Each corner of a robot's lift has an upright ball screw, and this piece holds its lower end. Datum: screw axis on the machined seat, x toward a guide post.

Two angular contact bearings, 15 x 35 x 11, sit one on the other with their top at 77.2. A cap plate presses on them from above with four M4 screws at x ±24, y ±22. Beneath them a lock nut, 24 across and 8.3 high, is tightened from below by a socket 36 across.

The guide post, a 20 mm shaft at x 60, passes down into the seat and locates the piece. Four M6 screws come up through the seat at x −21 and 71, y ±19. Stay within x −34 to 84 and y ±33.

The screw presses down with up to 3 kN, and pulls up as much if driven onto its lower stop. The post takes 0.35 kN sideways, 120 above this piece. Indoors, dry; 600 a year.

Bearings and post must stand parallel, so both are bored in one solid block. It is 6061 aluminium, 110 x 55 x 77, which is a length sawn from flat bar of 110 x 55. Only the two ends need facing.

The bearing seat is 35 wide and 21.8 deep. The pair stands 0.2 proud, so the cap presses on the bearings and not on the block. They rest on a shoulder with a 28 mm hole, through which the lock nut passes. The shoulder is only 3 thick, so that 5.3 of the nut stands out below for the socket. Its shear is 3 kN on π x 35 x 3 mm, about 9 MPa.

Below it the bore opens to 38 for the socket, which leaves walls of 8.5. The post's hole is 20.02 and runs the full 77, which holds the post upright against its side force.

Threads are blind: M4 10 deep in the top, M6 14 deep in the base.

The model, in CadQuery:

```python
"""Lift foot."""

import cadquery as cq

FLOOR_Z, FLOOR_T = 30, 4
FLOOR_TOP = FLOOR_Z + FLOOR_T
POST_OFFSET = 60
FOOT_BACK, FOOT_L, FOOT_W, FOOT_H = 30, 110, 55, 77
SEAT_T, SOCKET_BORE = 4, 38  # the faced seat under a foot; the way through floor, seat and foot for the lock nut's socket
FOOT_Z = FLOOR_TOP + SEAT_T
FOOT_TOP = FOOT_Z + FOOT_H
FOOT_SCREWS = [(x, y) for x in (-21, 71) for y in (-19, 19)]
CAP_SCREWS = [(x, y) for x in (-24, 24) for y in (-22, 22)]
LIFT_BEARING = (15, 35, 11)
PAIR_H, PAIR_TOP = 2 * LIFT_BEARING[2], FOOT_TOP + 0.2  # the two bearings stand proud, so that the cap clamps them
POST_HOLE = 20.02
THREAD_PITCH = {3: 0.5, 4: 0.7, 5: 0.8, 6: 1, 8: 1.25}
BLIND, CAP_THREAD = 14, 10  # depth of the blind threads M6 and M4
TOP = cq.Workplane("XY", origin=(0, 0, FOOT_H))
UNDERSIDE = cq.Workplane(cq.Plane(origin=(0, 0, 0), xDir=(1, 0, 0), normal=(0, 0, -1)))


def tapped(part, side, points, d, deep):
    """A blind thread at each point of that side, with its core hole three pitches deeper."""
    part = part.copyWorkplane(side).pushPoints(points).hole(d, deep)
    core = round(d - THREAD_PITCH[d], 1)
    return part.copyWorkplane(side).pushPoints(points).hole(core, deep + 3 * THREAD_PITCH[d])


FOOT_BORE, FOOT_SHOULDER = 28, 3  # the shoulder under the bearings
FOOT_SEAT = FOOT_TOP - PAIR_TOP + PAIR_H

foot = (
    cq.Workplane("XY")
    .box(FOOT_L, FOOT_W, FOOT_H, centered=(True, True, False))
    .translate((FOOT_L / 2 - FOOT_BACK, 0, 0))
    .copyWorkplane(TOP)
    .pushPoints([(0, 0)])
    .cboreHole(FOOT_BORE, LIFT_BEARING[1], FOOT_SEAT)  # H7 for two 7202
    .copyWorkplane(UNDERSIDE)
    .pushPoints([(0, 0)])
    .hole(SOCKET_BORE, FOOT_H - FOOT_SEAT - FOOT_SHOULDER)
    .copyWorkplane(TOP)
    .pushPoints([(POST_OFFSET, 0)])
    .hole(POST_HOLE)
    .faces(">Z")
    .edges("%CIRCLE")
    .chamfer(0.5)
)
foot = tapped(foot, TOP, CAP_SCREWS, 4, CAP_THREAD)
foot = tapped(foot, UNDERSIDE, FOOT_SCREWS, 6, BLIND)

result = foot
```
